We need the hub of a driven wheel for a small indoor robot, 400 a year. It goes on a gearmotor shaft of 10 mm diameter. Datum is the shaft's collar face, 14 mm across, against which the hub seats. The shaft reaches 26 mm beyond it and has an M4 thread in its end. A round-ended 3 mm parallel key lies from 3 to 23 mm and stands 1.2 mm proud.

A polyurethane tyre will be moulded directly onto the hub: 106 mm outside, 30 mm wide, its middle 19 mm from the datum, and at least 5 mm thick. It must not creep round or walk off sideways.

Motor screw heads stand 0.75 mm beyond the datum, outside a radius of 33 mm; the wheel turns past them. Peak torque is 3.3 N·m, wheel load up to 122 N. Floors may be damp.

Torque has to pass from a small key to a soft tyre. At 3.3 N·m the key pushes with 3.3 / 0.005 = 660 N, over its straight 17 × 1.2 mm, which is about 32 MPa. 6061-T6 aluminium takes that easily, resists damp and turns well.

The rim is 94 mm across, leaving 6 mm of tyre. A 24 mm boss, 4 mm long, sets the rim 3.25 mm clear of the motor screws. The bore is 27 mm long, 1 mm longer than the shaft, so an end washer clamps the hub and not the shaft.

Bonding alone could let go, so the tyre is keyed. Two grooves, 4 mm wide and 1.5 mm deep, hold it sideways. Twelve blind 5 mm holes, 2 mm deep, take the torque at about 6 N each. Chamfered rim edges are covered by the tyre.

An 80 mm recess in the outer face and six 18 mm holes remove weight.

CAD program (CadQuery, mm):

```python
"""Wheel hub."""

import cadquery as cq

WHEEL_D = 106
WHEEL_W = 30
TYRE_T = 6
MOTOR_SHAFT = 10
KEY = 3
HUB_D, HUB_CHAMFER, HUB_BOSS, HUB_BOSS_L, HUB_BORE_L, HUB_RECESS, HUB_HOLES = WHEEL_D - 2 * TYRE_T, 1, 24, 4, 27, 80, (6, 52, 18)
RIM_GROOVES, RIM_HOLES = (16, 4, 1.5), (12, 5, 2)  # the tyre's keys. Two grooves: pitch, width, depth; blind holes between them: count, diameter, depth


def rim_keys():
    """What the tyre fills in the hub's rim, about the wheel's middle: the grooves hold it sideways, the holes carry the torque."""
    (pitch, wide, low), (n, d, deep) = RIM_GROOVES, RIM_HOLES
    groove = (
        cq.Workplane("XY")
        .circle(HUB_D / 2 + 1)
        .circle(HUB_D / 2 - low)
        .extrude(wide / 2, both=True)
    )
    hole = (
        cq.Workplane("XY")
        .polyline([(1, 0), (-deep - 0.3 * d, 0), (-deep, d / 2), (1, d / 2)])
        .close()
        .revolve(360, (0, 0), (1, 0))
        .val()
    )
    holes = (
        cq.Workplane("XY")
        .polarArray(HUB_D / 2, 0, 360, n)
        .eachpoint(lambda loc: hole.moved(loc), useLocalCoordinates=True)
    )
    return [groove.translate((0, 0, way * pitch / 2)) for way in (-1, 1)] + [holes]


KEYWAY_TO = MOTOR_SHAFT / 2 + 1.4

count, circle, hole = HUB_HOLES
r, top = HUB_D / 2, HUB_BOSS_L + WHEEL_W

hub = (
    cq.Workplane("XZ")
    .polyline([
        (MOTOR_SHAFT / 2, 0.5),
        (MOTOR_SHAFT / 2 + 0.5, 0),
        (HUB_BOSS / 2, 0),
        (HUB_BOSS / 2, HUB_BOSS_L),
        (r - HUB_CHAMFER, HUB_BOSS_L),
        (r, HUB_BOSS_L + HUB_CHAMFER),
        (r, top - HUB_CHAMFER),
        (r - HUB_CHAMFER, top),
        (HUB_RECESS / 2, top),
        (HUB_RECESS / 2, HUB_BORE_L),
        (MOTOR_SHAFT / 2, HUB_BORE_L),
    ])
    .close()
    .revolve(360, (0, 0), (0, 1))
)
hub = hub.cut(cq.Workplane("XY").box(KEYWAY_TO, KEY, top, centered=(False, True, False)))
hub = hub.cut(cq.Workplane("XY").polarArray(circle / 2, 0, 360, count).circle(hole / 2).extrude(top))
for key in rim_keys():
    hub = hub.cut(key.translate((0, 0, top - WHEEL_W / 2)))

result = hub
```
